Please design the lid that closes the underside of the robot's base. It keeps dust and water out of the hollow pedestal, where the first axis's screws and a grease hose sit. It carries no load.

Datum is the floor plane and the base's vertical axis. The base has a round recess, 179 mm across, whose flat floor lies 7 mm above the floor plane. In its middle is the pedestal's opening, 151 mm across. Four M4 threads, 9.4 mm deep, stand in the recess floor on a 166 mm circle, at 45° to the robot's front. The base is bolted flat to a steel plate, so nothing may reach the floor plane, screw heads included. The joint gets liquid gasket. We need 1,500 a year.

With no load to carry, this lid only has to stay flat on its gasket and fit in 7 mm of height. A disc laser-cut from 2 mm DC01 sheet does that without a die, and powder coat protects it on a damp floor.

The height sets the thickness. A 4 mm high M4 head on a 2 mm disc ends 6 mm below the recess floor, which leaves 1 mm to the floor plane. A 3 mm disc would put the heads on the floor.

The disc is 178 mm across, so it drops into the recess with 0.5 mm all round. It overlaps the 151 mm opening by 13.5 mm, a wide enough band for gasket and screws. The four holes are 4.5 mm on the 166 mm circle, and leave 3.75 mm of metal to the edge.

CAD program (FreeCAD, mm):

```python
"""Bottom cover."""

import math
import FreeCAD as App
import Part
from FreeCAD import Vector


def polar(r, angle, at=(0, 0)):
    return at[0] + r * math.cos(math.radians(angle)), at[1] + r * math.sin(math.radians(angle))


def bolt_circle(pcd, n, start=0.0, at=(0, 0)):
    return [polar(pcd / 2, start + 360 * k / n, at) for k in range(n)]


BOTTOM_D, BOTTOM_Z, BOTTOM_T = 178, 7, 2  # the disc's diameter, the recess floor's height above the floor plane, the disc's thickness
BOTTOM_SCREWS = bolt_circle(166, 4, 45)
CLEARANCE_D = 4.5  # for M4 screws

cover = Part.makeCylinder(BOTTOM_D / 2, BOTTOM_T, Vector(0, 0, BOTTOM_Z - BOTTOM_T))
holes = [Part.makeCylinder(CLEARANCE_D / 2, BOTTOM_T + 1, Vector(x, y, BOTTOM_Z - BOTTOM_T - 0.5)) for x, y in BOTTOM_SCREWS]
cover = cover.cut(holes)

result = cover
Part.show(result)
```
